If a robot's shoulder overruns forward at full speed, this part must pass a blow of about 38 kN into the aluminium turret. Take x and y from a point on the turret's mounting face: the flat area is about 77 mm long, centred on x = 0, and spans y = −25 to 5, with free space above it only as far as the shoulder reducer, a round of 85 mm radius about x = 25, y = 112.6. A 20 mm polyurethane pad needs a backing 30 mm long, flat but for a rounded lower end, and 32 mm deep, centred at x = 68.5, y = 20 and facing 37° above the x direction, and the blow comes square onto it; the pad's foot is held at x = 39. The workshop is dry, the part must not shift after a blow, and 1,500 are made a year.

The backing face lies beyond the mounting area, so the part is a bar with a horn, milled from C45, 32 mm thick throughout. The horn's root is 26 mm high. The force passes 11.3 mm from its centre, which gives about 155 MPa with bending and compression together.

I don't rely on friction under the screws. Two hardened 12 mm dowels, 34 mm apart, take the blow, and two M10 screws only hold the bar down. The force passes 14.5 mm from the middle of the dowel pair, so the worse dowel carries 31.5 kN, or 278 MPa over its 113 mm². Both must bear, so both holes are round, reamed H7 and placed within 0.02 mm. A slot would leave one dowel idle in its direction.

Two M5 threads in the end face hold the pad's foot. Tumbling and blackening finish the bar.

The part in build123d (millimetres):

```python
"""Stop bar."""

from math import atan2, copysign, degrees
from typing import NamedTuple
from build123d import *

LEAD_IN = 0.5
PITCH = {3: 0.5, 4: 0.7, 5: 0.8, 6: 1, 8: 1.25, 10: 1.5, 16: 1.5, 25: 1.5}  # M16 and M25 are gland threads, EN 60423
CLEARANCE = {3: 3.4, 4: 4.5, 5: 5.5, 6: 6.6, 8: 9, 10: 11, 16: 18}
DOWEL_SIZES = {5: (12, 7), 8: (20, 13), 12: (40, 24)}  # length, and how far it is pressed in
DOWEL_FLOAT = 1  # how far a slot lets its dowel move each way; this bar has no slots
X, Y, Z = Vector(1, 0, 0), Vector(0, 1, 0), Vector(0, 0, 1)


def facing(origin, out, x=None):
    """A face through origin that looks along out."""
    return Plane(origin, x_dir=x or (Y if abs(Vector(out).X) > 0.5 else X), z_dir=out)


def level(z, out=Z):
    return facing((0, 0, z), out)


def mirrored(points):
    """The same places, seen from the other side."""
    return [(x, -y, *r) for x, y, *r in points]


class Holes(NamedTuple):
    """Like holes in one face. kind: drill, flat (a counterbore), ream, dowel (reamed blind), slot (for a dowel, toward the face's origin),
    seat (a bore with a lead-in), tap or tap through."""
    face: Plane
    at: list
    d: float
    depth: float
    kind: str = "drill"
    above: float = 0  # metal that stands over the face and is cleared too
    fine: float = 0  # the pitch of a fine thread

    @property
    def pitch(self):
        return self.fine or PITCH.get(self.d)

    @property
    def core(self):
        return self.d - (self.pitch if "tap" in self.kind else 0.2 * (self.kind in ("ream", "dowel")))

    @property
    def drilled(self):
        return self.depth + (1 if self.kind == "dowel" else 2.5 * self.pitch)


def dowel_holes(face, at, d, pressed=False):
    length, grip = DOWEL_SIZES[d]
    return Holes(face, at, d, grip if pressed else length - grip + 0.5, "dowel")


STOP_BAR_END = 39
STOP_BAR_HEIGHT = 32
HORN = [(STOP_BAR_END, -1, 6.5), (77.5, 8, 4.5)]
STOP_BAR_OUTLINE = [(-STOP_BAR_END, 25), (-STOP_BAR_END, -25), (STOP_BAR_END, -25), *HORN, (59.5, 32), (STOP_BAR_END, 25, 40)]
STOP_BAR_BOLTS, STOP_BAR_DOWELS = [(-27, -8), (7, -8)], [(-10, -8), (24, -8)]
FRONT_BUFFER_BOLTS = [(-16, 8), (-16, 24)]


def outline(points, plane=Plane.XY):
    """A sketch through points (x, y), or (x, y, corner radius)."""
    if sum(a[0] * b[1] - a[1] * b[0] for a, b in zip(points, [*points[1:], points[0]])) < 0:
        points = points[::-1]
    with BuildSketch() as sketch:
        with BuildLine():
            Polyline([p[:2] for p in points], close=True)
        make_face()
        for x, y, radius in (p for p in points if len(p) > 2):
            fillet(sketch.vertices().sort_by_distance((x, y, 0))[0], radius)
    return plane * sketch.face()


def raised(points, plane, height, taper=0, mode=Mode.ADD):
    extrude(outline(points, plane), abs(height), dir=plane.z_dir * copysign(1, height), taper=taper, mode=mode)


def slot_outlines(h, inset=0):
    with BuildSketch() as sketch:
        for x, y in h.at:
            with Locations((x, y)):
                SlotCenterToCenter(2 * DOWEL_FLOAT, h.d - 2 * inset, rotation=degrees(atan2(y, x)))
    return [h.face * face for face in sketch.faces()]


def machine(*patterns):
    """Cuts holes, slots and seats, in the order given."""
    for h in patterns:
        if h.kind == "slot":
            extrude(slot_outlines(h), h.depth, dir=-h.face.z_dir, mode=Mode.SUBTRACT)
            continue
        r, top = h.d / 2, h.above
        shape = [(r, top), (r, -h.depth), (0, -h.depth)]
        if h.kind == "seat":
            shape = [(r + LEAD_IN + top, top), (r, -LEAD_IN), *shape[1:]]
        if h.kind in ("tap", "dowel"):
            shape = [*shape[:2], (h.core / 2, -h.depth), (h.core / 2, -h.drilled), (0, -h.drilled)]
        tool = Solid.revolve(outline([(0, top), *shape], Plane.XZ), 360, Axis.Z)
        add([h.face.location * Pos(x, y) * tool for x, y in h.at], mode=Mode.SUBTRACT)


STOP_BAR_HOLES = {
    "counterbores": Holes(level(STOP_BAR_HEIGHT), STOP_BAR_BOLTS, 18, 11, "flat"),
    "screws": Holes(level(STOP_BAR_HEIGHT), STOP_BAR_BOLTS, CLEARANCE[10], STOP_BAR_HEIGHT),
    "dowels": dowel_holes(level(0, -Z), mirrored(STOP_BAR_DOWELS), 12),
    "buffer screws": Holes(Plane.YZ.offset(STOP_BAR_END), FRONT_BUFFER_BOLTS, 5, 8.5, "tap"),
}

with BuildPart() as part:
    raised(STOP_BAR_OUTLINE, Plane.XY, STOP_BAR_HEIGHT)
    machine(*STOP_BAR_HOLES.values())

result = part.part
```
